- Fixed inner rail of a crossed roller guide, between two rows of rollers.
- Datum: midway between the rows, at mid-length; y along the travel, z up (mm).
- Rollers: 2 diameter, 1.8 long, leaning 45° alternately, centres at x = ±5.4.
- Each row is 27 long and moves from y = −20.5…6.5 to −5.5…21.5.
- Worst roller load: 50 N static, about 210 N in a stop shock.
- Seat below: 10.5 wide, 0.6 deep, floor at z = −3.2; M2 screws come up at y = −17, 0 and 17.
- M3 screws with 5.5 heads must drop through at y = −8.5 and 11.5.
- A stop plate goes on each end with two M1.6 screws, 3.6 apart.
- Moving rails stand at x = ±5.8, and the moving table above is at z = 2.5. The base ends at y = 23.5.
- 2,000 a year.

Line contact at 210 N calls for hard, true raceways. The rail is O1 tool steel, milled soft, hardened, then ground on its foot and in both vees.

Each flank has a 90° vee with a 0.79 mm relief at its root for the grinding wheel. That leaves 0.87 mm of contact, centred on the roller: about 1,440 MPa at 50 N and 3,000 MPa in the shock, under the 4,000 MPa that hardened steel stands.

The length of 45 mm is the 27 mm row, its 15 mm of travel, and 2 mm of room at the rear and 1 mm at the front.

A width of 10 mm puts the faces 0.4 mm short of the roller centres. The 5.8 mm access holes then leave 1.1 mm to the vee roots. The foot, 10.44 mm wide, drops into the seat with 0.06 mm of play, and the M2 threads go right through. Small lead-ins open the vees at both ends.

CAD program (build123d, mm):

```python
"""Centre rail. The origin lies midway between the two raceways."""

import math
from build123d import *

lead_in = 0.3
M1_6, M2, M2_5, M3, M4, M5 = 1.6, 2, 2.5, 3, 4, 5
pitch = {M1_6: 0.35, M2: 0.4, M2_5: 0.45, M3: 0.5, M4: 0.7, M5: 0.8}
drill_point = 140
tap_run_out = 2  # pitches of drilled hole under a blind thread
seat_w, seat_z = 10.5, 11.1
mount_ys = (11, 31, 51)
deck_z = 16.3
roller_d = 2
rail_gap, roller_preload = 0.8, 0.001  # 10 to 15 N a roller, at 0.01 N m on each preload screw: a crept row skids back under 30 N
outer_h = 4
centre_y, centre_l, centre_w, centre_pitch = 17, 45, 10, 17
foot_w, foot_h = seat_w - 0.06, 0.7
vee_relief_w, vee_relief_depth = IN / 32, 1  # run-out for the grinding wheel
rail_access_d = 5.8  # passes an M3 head
guide_z = deck_z - outer_h / 2
track_x = (centre_w + rail_gap) / 2
vee_depth = (roller_d - roller_preload) * math.cos(math.radians(45)) - rail_gap / 2
centre_mid = centre_y + centre_l / 2
centre_holes = (-centre_pitch, 0, centre_pitch)
centre_stop_x = 1.8
end_thread_l = 3.2
sides = (-1, 1)
FROM_TOP = (Align.CENTER, Align.CENTER, Align.MAX)
REAR = (90, 0, 0)
FRONT = (-90, 0, 0)


def facing(way, points):
    """Places whose z axis points that way."""
    return [Location(point, way) for point in points]


def tap_drill(thread):
    return round(thread - pitch[thread], 2)


def point_l(d):
    return d / 2 / math.tan(math.radians(drill_point / 2))


def flat_hole(d, depth):
    Cylinder(d / 2, depth, align=FROM_TOP, mode=Mode.SUBTRACT)


def drilled_hole(d, depth):
    flat_hole(d, depth)
    with Locations((0, 0, -depth)):
        Cone(0, d / 2, point_l(d), align=FROM_TOP, mode=Mode.SUBTRACT)


def chamfer_mouth(d, width, angle=90):
    Cone(d / 2, d / 2 + width, width / math.tan(math.radians(angle / 2)), align=FROM_TOP, mode=Mode.SUBTRACT)


def tapped_hole(thread, depth):
    flat_hole(thread, depth)
    drilled_hole(tap_drill(thread), depth + tap_run_out * pitch[thread])


def vee_section():
    """A 90 degree raceway that opens toward -x, with a relief at its root."""
    with BuildSketch() as vee:
        Polygon((0, -vee_depth), (vee_depth, 0), (0, vee_depth), align=None)
        Rectangle(vee_relief_depth, vee_relief_w, align=(Align.MIN, Align.CENTER))
    return vee.sketch


with BuildPart() as rail:
    with BuildSketch(Plane.XZ):
        with Locations((0, seat_z - guide_z)):
            Rectangle(centre_w, deck_z - seat_z, align=(Align.CENTER, Align.MIN))
            Rectangle(foot_w, foot_h, align=(Align.CENTER, Align.MIN))
        with Locations(Location((-centre_w / 2, 0)), Location((centre_w / 2, 0), 180)):
            add(vee_section(), mode=Mode.SUBTRACT)
    extrude(amount=centre_l / 2, both=True)
    with Locations([(0, y - centre_mid) for y in mount_ys[1:]]):
        Hole(rail_access_d / 2)
    with Locations([(0, y) for y in centre_holes]):
        Hole(M2 / 2)
    for way, end in ((REAR, -1), (FRONT, 1)):
        with Locations(facing(way, [(s * centre_stop_x, end * centre_l / 2, 0) for s in sides])):
            tapped_hole(M1_6, end_thread_l)
        with Locations(facing(way, [(s * track_x, end * centre_l / 2, 0) for s in sides])):
            chamfer_mouth(roller_d, lead_in)

result = rail.part
```
